A safety switch must notice when a knife's guard is taken off. The switch stays on the machine; this part holds its magnet on the guard.

- Magnet: 6 mm in diameter, 5 mm long, encapsulated, to be glued in line with the switch.
- The switch's sensing face is flush with a flat steel plate. That face is the datum.
- The back of the spinning blade is 7 mm in front of it.
- The guard's side wall, 1.5 mm stainless sheet, has its inner face 13.5 mm from the magnet's axis, square to the plate.
- The guard lifts off parallel to the plate, by hand, and is washed every night.
- No load but knocks in the sink.
- 200 guards a year.

Everything has to fit in the 7 mm between blade and plate. A flat lug 5 mm thick holds the magnet over its whole length. Set 0.5 mm off the plate, it leaves 1.5 mm to the blade. Because it is flat on both faces, it slides up with the guard and catches on nothing.

The lug is laser cut from 304, which welds to the guard's wall and is practically non-magnetic, so it does not draw the field away from the switch.

It is 16 mm wide and 19.5 mm long: 13.5 mm from the wall to the magnet's axis and 6 mm beyond. The 16 mm edge gives the weld enough length to survive knocks in the sink.

The hole is drilled to 6.1 mm, which leaves a thin, even gap for glue. Tumbling then takes off the sharp edges, since the guard is handled and wiped daily.

The part in CadQuery (millimetres):

```python
"""Sensor lug. Carries the magnet without which the guard's switch stays open.

The origin lies on the magnet's axis, in the face toward the blade. z runs toward the switch, whose sensing face is at z = 5.5; the guard's wall is at x = -13.5."""

import cadquery as cq

SKIN = 1.5
GUARD_X = 79
GUARD_PLATE_Z = (9, 12)
SENSOR_LUG_T = 5
GUARD_SWITCH = (-64, 5, GUARD_PLATE_Z[0])

wall_x = SKIN - GUARD_X - GUARD_SWITCH[0]

lug = (
    cq.Workplane("XY", origin=(wall_x, 0, 0))
    .box(6 - wall_x, 16, SENSOR_LUG_T, centered=(False, True, False))
    .faces(">Z")
    .workplane(origin=(0, 0, 0))
    .hole(6.1)
)

result = lug
```
